Design a small spring clip that keeps a glass slide in its holder on a microscope stage. Each stage has two, so 400 a year.

The clip turns on an M3 screw in the holder's flat top; take that screw and that face as datum. A wave washer, 7 mm across, sits between the screw's head and the clip and presses with 10 N. The slide's near edge is 13 mm from the pivot. Its top is level with the holder for a 1.0 mm slide and 0.2 mm higher for a 1.2 mm one.

Visitors swing the clip 90° aside to load a slide and then swing it back over the glass with one finger. It must climb the slide's edge by itself, without chipping it, and press with no more than 3 N.

Behind the pivot a wall stands 10.5 mm away; to the side the next is at 32.5 mm. The clip is wiped with water and 70% ethanol.

The clip must ride up on to glass when it is swung sideways, and that shapes its front end. From the pivot the strip steps up, slopes down at 10° to a rounded foot 17.7 mm out, and rises again at 10°. Swinging back, the high tip crosses the slide's edge first, and the rising ramp then lifts the foot on to the glass. The last 3 mm turn up at 50° as a tab for the finger.

The foot is level with the holder's face. A 1.0 mm slide is therefore only kept from lifting. A 1.2 mm slide bends the clip: 3EI/L³ = 3 × 193,000 × 0.0158 / 14.2³ = 3.2 N/mm, so 0.2 mm gives about 0.6 N.

I use 0.3 mm stainless spring steel 301, which springs back and bears ethanol. At 400 a year a stamping die would not pay, so the blank is laser-cut and bent, with 1.5 mm inside radii, five times the thickness. The strip is 7 mm wide, to carry the whole washer.

A visitor's bare finger pushes on the clip, and the strip's side edge is what climbs the glass. Square corners and raw laser-cut edges could cut skin and chip the slide. The four corners are therefore rounded to 2 mm, which leaves 3 mm of straight edge at the end of the tab. At the tail the rounded corners stay 4 mm from the pivot, so the washer, 3.5 mm in radius, still lies wholly on the strip. Before it is bent, the flat blank is tumbled until no burr is left and its edges are rounded by about 0.05 mm.

The model, in build123d:

```python
"""Slide clip."""

import math
from build123d import *

CUT = Mode.SUBTRACT
CLIP_W, CLIP_T, CLIP_R, CLIP_TAIL = 7, 0.3, 1.5, 4
CLIP_CORNER = 2  # spares the finger; the flat blank is also tumbled, which rounds all its edges by about 0.05
CLIP_FLATS, CLIP_BENDS = (8, 2, 9.7, 3.5, 3), (35, -45, 20, 40)  # a foot with ramps of 10 degrees, which rides over edges, and a tab to lift it by


def rounds(places, d, z0, z1, mode=Mode.ADD):
    with Locations(*[place * Pos(0, 0, (z0 + z1) / 2) for place in places]):
        Cylinder(d / 2, abs(z1 - z0), mode=mode)


def holes(places, d, z0, z1):
    rounds(places, d, z0, z1, CUT)


at, way = Vector(0, CLIP_TAIL, CLIP_T / 2), Vector(0, -1, 0)
with BuildPart() as part:
    with BuildSketch(Plane(at, x_dir=(1, 0, 0), z_dir=way)):
        Rectangle(CLIP_W, CLIP_T)
    with BuildLine():
        for flat, bend in zip(CLIP_FLATS, (*CLIP_BENDS, 0)):
            at = Line(at, at + way * flat) @ 1
            if bend:
                centre = at + way.rotate(Axis.X, -math.copysign(90, bend)) * (CLIP_R + CLIP_T / 2)
                at = TangentArc(at, centre + (at - centre).rotate(Axis.X, -bend), tangent=way) @ 1
                way = way.rotate(Axis.X, -bend)
    sweep()
    faces = part.faces().sort_by(Axis.Y)
    fillet([edge for end in (faces[0], faces[-1]) for edge in end.edges().sort_by(Axis.X)[::3]], CLIP_CORNER)
    holes([Pos()], 3.2, 0, CLIP_T)

result = part.part
```
